This piece squeezes the packing that seals the air-valve stem of a spray gun, and steadies the stem where it comes out. The datum is the outer end face of the valve's cartridge, which has an M6 x 1 thread running 7.8 mm in. Below it lies a soft packing in a 5 mm bore, with a 118° conical end; the piece should meet this cone where it is 4.3 mm across, 7.6 mm inside the datum. The stem is 2.5 mm thick and slides 9.7 mm. The trigger swings to within 6.8 mm of the datum. It must be possible to tighten the piece by at least a turn as the packing wears, with the trigger in place. Air at 3 bar pushes on the packing with about 4 N. A year's output takes 50,000.

The load is tiny, so reach and adjustment decide the shape. The nut is turned from C360 brass and chromed.

Its inner end is a plain nose, 4.7 mm across, with a hollow 118° cone that presses the packing inward onto the stem. The M6 thread starts behind the nose. The head's underside stays 1.5 mm off the cartridge, which leaves one and a half turns of 1 mm pitch for wear.

The head is 3 mm thick, with a hexagon 8 mm across flats for a thin spanner. It ends 4.5 mm from the cartridge, more than 2 mm clear of the trigger. The bore is 2.6 mm for nearly the whole length, about 11.5 mm, and so also guides the stem close to the point where the trigger pushes it.

CAD program (OpenSCAD, mm):

```openscad
// Gland nut. Z points outward along the stem; z = 0 lies 7.3 mm inside the datum, the cartridge's outer end face.

$fn = 96;
eps = 0.01;

M6_D = 6;
M6_CORE = 5;
M6_RELIEF = 4.7;

NECK = 1.5;
HSS = 118;

// The length of a drill's point.
function point(d, angle = HSS) = d / 2 * tan(90 - angle / 2);

ROD_HOLE = 2.6;
PACKING_LENGTH = 2.5;
NOSE = 1.7;
NOSE_LAND = 0.7;
NOSE_Z = PACKING_LENGTH + point(NOSE_LAND);

// Profile of the plain end of a screw that presses a packing, as [diameter, z].
function nose(d, relief, z) = [[relief, z], [relief, z + NOSE], [d, z + NOSE + 0.7]];

// Profile of the hollow cone in that end, and of the screw's bore.
function socket(core, bore, z, end) =
    let (mouth = core - NOSE_LAND)
    [[mouth, z], [bore, z + point(mouth - bore)], [bore, end]];

GLAND_FLOOR = -3;
GLAND_HEAD = 8.8;
GLAND_END = 11.8;
GLAND_AF = 8;
GLAND = concat(
    nose(M6_D, M6_RELIEF, GLAND_FLOOR + NOSE_Z),
    [
        [M6_D, GLAND_HEAD - NECK],
        [M6_RELIEF, GLAND_HEAD - NECK],
        [M6_RELIEF, GLAND_HEAD],
        [GLAND_AF, GLAND_HEAD],
        [9, GLAND_HEAD + 0.4],
        [9, GLAND_END - 0.4],
        [GLAND_AF, GLAND_END]
    ]
);
GLAND_IN = socket(M6_CORE, ROD_HOLE, GLAND_FLOOR + NOSE_Z, GLAND_END);

// Revolves what lies between an outer and an inner profile about the Z axis.
module spin(outer, inner) {
    corners = concat(outer, [for (i = [len(inner) - 1 : -1 : 0]) inner[i]]);
    rotate_extrude()
        polygon([for (p = corners) [p[0] / 2, p[1]]]);
}

// A prism with corners on the X axis.
module flats(across, start, end, count = 6) {
    translate([0, 0, start])
        cylinder(d = across / cos(180 / count), h = end - start, $fn = count);
}

module nut() {
    intersection() {
        spin(GLAND, GLAND_IN);
        flats(GLAND_AF, GLAND_FLOOR, GLAND_END + eps);
    }
}

nut();
```
